Three of these hold a resolver's stator in its seat once it has been turned to zero; loosened, they must let it turn. Radii are from the motor's axis. The stator offers a flat shoulder from 23.5 to 26.2 mm, with a neck rising inside it. Level with that shoulder, the housing has a rim from 33.7 to 35.5 mm. Between the two its face lies 0.5 mm lower and has an M3 thread at 31 mm, whose screw is tightened to 0.5 N m. Each piece must press on the stator with at least 250 N, in a dry space at 110 °C. Production is 15,000 a year.

This is a small lever: toe on the resolver, heel on the rim, screw between. A flat steel blank does it, stamped from S355 and zinc plated.

At 0.5 N m an M3 screw pulls with about 830 N. The heel bears 2.7 mm from the screw and the toe 4.8 mm, so the toe gets 830 × 2.7/7.5 = 300 N.

That bends the clamp most at its hole. At 3 mm thick and 10 mm wide, less the 3.4 mm hole, the stress is 300 × 4.8/9.9 = 145 MPa, well inside S355.

The toe reaches 7.3 mm in from the hole, to radius 23.7 mm, which covers nearly all of the shoulder and clears the neck by 0.2 mm. The tail is 5 mm long and covers the rim. Corners are rounded to 2 mm. Both faces are alike, so it can't go on upside down. It can go on back to front, though: the tail then reaches in only to radius 26 mm and catches 0.2 mm of the shoulder, which the screw's 0.2 mm of play in the hole can take away. So the long end must point to the motor's axis; look at all three before tightening them.

The part in build123d (millimetres):

```python
"""Resolver clamp.

The origin is on the screw's axis, at the underside; the toe points to -x, where the motor's axis lies at x = -31.
"""

from functools import cache
from build123d import *

CLAMP_L = 12.3
CLAMP_W = 10
CLAMP_T = 3
CLAMP_TAIL = 5
SMALL_THREAD = 3
CLEARANCE = {3: 3.4, 5: 5.5}


def mirrored(half):
    """The corners of an outline that is symmetric about x."""
    return [*half, *[(x, -y, *radius) for x, y, *radius in reversed(half) if y]]


def shape(corners, plane=Plane.XY):
    """A sketch through corners (x, y), or (x, y, radius) where they are rounded."""
    area = sum(a[0] * b[1] - b[0] * a[1] for a, b in zip(corners, [*corners[1:], corners[0]]))
    with BuildSketch(plane) as sketch:
        Polygon(*[corner[:2] for corner in corners][::1 if area > 0 else -1], align=None)
        for x, y, radius in (corner for corner in corners if len(corner) == 3):
            fillet(sketch.vertices().sort_by_distance((x, y, 0))[0], radius)
    return sketch.sketch


CLAMP_OUTLINE = [(x, y, 2) for x, y in mirrored([(CLAMP_TAIL - CLAMP_L, CLAMP_W / 2), (CLAMP_TAIL, CLAMP_W / 2)])]


@cache
def make_resolver_clamp():
    with BuildPart() as clamp:
        extrude(shape(CLAMP_OUTLINE), CLAMP_T)
        Hole(CLEARANCE[SMALL_THREAD] / 2)
    return clamp.part


result = make_resolver_clamp()
```
